A reception robot's laser scanner looks out through an open slot round its body. This part closes the slot from above. Positions are x from the centre plane and y back from the wheel axle, in mm.

- It lies in a recess under the waist shell: 242 wide, y −115 to 168.6, with full, rounded sides, 2.1 deep.
- Four posts carry it. Each has a 14 mm hexagon below and a 12 mm shank above, at (±86, −45) and (±86, 112).
- The scanner, 76 in diameter at its foot and 72 where it passes this part, stands at (0, −55); a 40 mm cable duct at (0, 85).
- Four drop sensors sit on top. Their beams cross it at (±70, −102.5) and (±70, 156), heading outward, 35 degrees below level and splayed 12 degrees. Each bracket has two M3 threads 16 apart, 42 inward of its beam.
- It must not dazzle the scanner.
- 1,000 a year.

The posts' shoulders support this part and the waist shell traps it, so it needs little strength and no fixings of its own. That makes it a flat plate: 2 mm black ABS sheet, cut on a router with a 3 mm cutter. A laser would melt the edges and give off hydrogen cyanide. It fills the 2.1 mm recess with 0.1 mm to spare, and black keeps stray reflections down.

The outline stays 0.3 mm inside the recess all round. The post holes are 12.6 mm, which pass the shank but rest on the 14 mm hexagon. The scanner gets an 80 mm hole, 4 mm clear all round. The duct gets 40.3 mm, close enough to steady it.

Each beam gets a 12 × 26 mm window turned 12 degrees to follow the splay. The long side lies along the beam, because a beam at 35 degrees crosses the sheet at a slant. The windows break through the outer edge, so no rim stands in the way. Eight 3.4 mm holes take the brackets' screws.

The part in CadQuery (millimetres):

```python
"""Slot ceiling."""

import math
import cadquery as cq

SIDES = (1, -1)  # the robot's left, then its right
WALL = 3
DRAFT = 1.5
SHEET = 2
CLEAR = {3: 3.4, 4: 4.5, 5: 5.5, 6: 6.2}
WAIST_BOTTOM = 339
WAIST_TOP = 421
TORSO_ROWS = [(330, -117, 171, 123, 4), (WAIST_TOP, -113, 162, 120, 4), (520, -109, 154, 118, 4.5),
              (700, -92, 147, 115, 4.8), (880, -70, 142, 110, 5), (990, -56, 139, 107, 5)]
SLOT_POST_D = 12
POST_X, POST_YS = 86, (-45, 112)
POSTS = [(s * POST_X, y) for s in SIDES for y in POST_YS]
DUCT_Y = 85
DUCT_D = 40
DROP_WINDOWS = [(s * 70, y) for y in (-102.5, 156) for s in SIDES]  # where each beam leaves the slot's ceiling
DROP_SPLAY = 12
DROP_FEET = [(s * 8, 42) for s in SIDES]
SCANNER_Y = -55
SCANNER_D = 76


def eased(rows, count):
    """Rows at even steps, on curves that pass through the given ones and never overshoot them."""
    steps = [math.hypot(b[0] - a[0], max(abs(v - u) for u, v in zip(a[1:5], b[1:5]))) for a, b in zip(rows, rows[1:])]
    rates = [[(v - u) / h for u, v in zip(a, b)] for a, b, h in zip(rows, rows[1:], steps)]
    inner = [[2 * p * q / (p + q) if p * q > 0 else 0 for p, q in zip(a, b)] for a, b in zip(rates, rates[1:])]
    slopes, out = [rates[0], *inner, rates[-1]], []
    for i in range(count):
        s, k = i * sum(steps) / (count - 1), 0
        while k < len(steps) - 1 and s > steps[k]:
            s, k = s - steps[k], k + 1
        t, h = s / steps[k], steps[k]
        out.append([(1 + 2 * t) * (1 - t) ** 2 * a + t * (1 - t) ** 2 * h * p + t * t * (3 - 2 * t) * b + t * t * (t - 1) * h * q
                    for a, b, p, q in zip(rows[k], rows[k + 1], slopes[k], slopes[k + 1])])
    return out


def oval(y0, y1, half, fullness):
    """A flat outline, longest at x = 0 and drafted from there; fullness 2 is an ellipse, 5 nearly square."""
    k, middle, edges = (8 * 2 ** (-1 / fullness) - 4) / 3, (y0 + y1) / 2, []
    for quarter, (x, y) in enumerate([(-half, y1), (-half, y0), (half, y0), (half, y1)]):
        corner = y - math.copysign(x * math.tan(math.radians(DRAFT)), y - middle)
        poles = [cq.Vector(0, y, 0), cq.Vector(k * x, y + k * (corner - y), 0),
                 cq.Vector(x, middle + k * (corner - middle), 0), cq.Vector(x, middle, 0)]
        edges.append(cq.Edge.makeBezier(poles[::-1] if quarter % 2 else poles))
    return cq.Wire.assembleEdges(edges)


def torso_ring(z, inset):
    """The torso's outline at a height, drawn in, and laid flat at z = 0."""
    _, front, back, half, n = min(eased(TORSO_ROWS, 661), key=lambda row: abs(row[0] - z))
    return oval(front + inset, back - inset, half - inset, n)


DROP_FRAMES = [cq.Location((x, y, 0), (0, 0, 1), 180 * (y > 0) - math.copysign(DROP_SPLAY, x * y)) for x, y in DROP_WINDOWS]


def slot_liner(outline, post_d, screws, screw_d, windows=()):
    liner = (
        cq.Workplane("XY")
        .placeSketch(cq.Sketch().face(outline).clean())
        .extrude(SHEET)
        .pushPoints([(0, SCANNER_Y)]).circle((SCANNER_D + 4) / 2).cutThruAll()
        .pushPoints([(0, DUCT_Y)]).circle((DUCT_D + 0.3) / 2).cutThruAll()
        .pushPoints(POSTS).circle(post_d / 2).cutThruAll()
        .pushPoints(screws).circle(screw_d / 2).cutThruAll()
    )
    opening = cq.Workplane("XY").rect(12, 26).extrude(SHEET).edges("|Z").fillet(2)
    for window in windows:
        liner = liner.cut(cq.Workplane(obj=opening.val().moved(window)))
    return liner


screws = [(frame * cq.Location((x, y, 0))).toTuple()[0][:2] for frame in DROP_FRAMES for x, y in DROP_FEET]

result = slot_liner(torso_ring(WAIST_BOTTOM, WALL / 2 + 0.3), SLOT_POST_D + 0.6, screws, CLEAR[3], DROP_FRAMES)
```
